Nine balls in a bearing have to be kept evenly apart. This piece covers one side of the ball row and is joined to an identical piece facing it across the row's middle plane, which is the datum.

- Balls: 11.112 mm, on a 53.5 mm circle, free to spin.
- Inside the balls is a turning shoulder, 46.8 mm in diameter. Outside them is a fixed land, 60.2 mm. The piece must touch neither.
- A fixed seal begins 7.2 mm from the datum.
- The shaft turns at up to 1,500 rpm and the balls travel round at 0.4 of that, in lithium grease, from -15 to 80 °C.
- The joint is made at a hand bench after the balls are in.
- 40,000 pieces a year.

The loads are small and 40,000 are needed, so each half is a ring of 0.8 mm DC01 strip, stamped into nine round pockets with flats between. The flats meet on the datum plane.

Each pocket is a 5.756 mm radius on a ball of 5.556, which leaves 0.2 mm for the ball to spin and for grease. The ribbon is 5.6 mm wide in a 6.7 mm gap, so it clears shoulder and land by 0.55 mm each. The pocket backs reach 6.56 mm and stay 0.64 mm short of the seal.

The flats carry nine 1.6 mm holes on the ball circle for 1.5 mm rivets, which a small press can close with the balls in place. The holes are pierced after forming, so that the draw doesn't pull them out of position. A 2.5 mm bend radius leads each pocket into its flat.

The part in build123d (millimetres):

```python
"""Cage half."""

from build123d import *

SPHERE_D = 72
BALLS, BALL_D, PITCH_D = 9, 11.112, 53.5  # 7/16 inch balls
CAGE_W, CAGE_T, CAGE_BEND, POCKET_PLAY = 5.6, 0.8, 2.5, 0.2
RIVET_HOLE = 1.6
POCKETS = PolarLocations(PITCH_D / 2, BALLS).locations
RIVETS = PolarLocations(PITCH_D / 2, BALLS, 180 / BALLS).locations
BELOW = (Align.CENTER, Align.CENTER, Align.MAX)


def cage_form(lift):
    """All that lies under a face of the cage: lift is 0 for the ball side, CAGE_T for the outside."""
    with BuildPart() as dome:
        with BuildSketch(Plane.XZ) as section:
            Circle(BALL_D / 2 + POCKET_PLAY + lift)
            with Locations((0, lift)):
                Rectangle(1.6 * BALL_D, BALL_D, align=(Align.CENTER, Align.MAX))
            fillet(section.vertices().sort_by_distance((0, 0))[:2], CAGE_BEND + CAGE_T - lift)
            split(bisect_by=Plane.YZ)
        revolve(axis=Axis.Z)
    with BuildPart() as form:
        with Locations((0, 0, lift)):
            Cylinder(SPHERE_D / 2, BALL_D, align=BELOW)
        with Locations(POCKETS):
            add(dome.part)
    return form.part


with BuildPart() as cage:
    with BuildSketch():
        Circle((PITCH_D + CAGE_W) / 2)
        Circle((PITCH_D - CAGE_W) / 2, mode=Mode.SUBTRACT)
        with Locations(RIVETS):
            Circle(RIVET_HOLE / 2, mode=Mode.SUBTRACT)
    extrude(amount=BALL_D)
    add(cage_form(CAGE_T), mode=Mode.INTERSECT)
    add(cage_form(0), mode=Mode.SUBTRACT)

result = cage.part
```
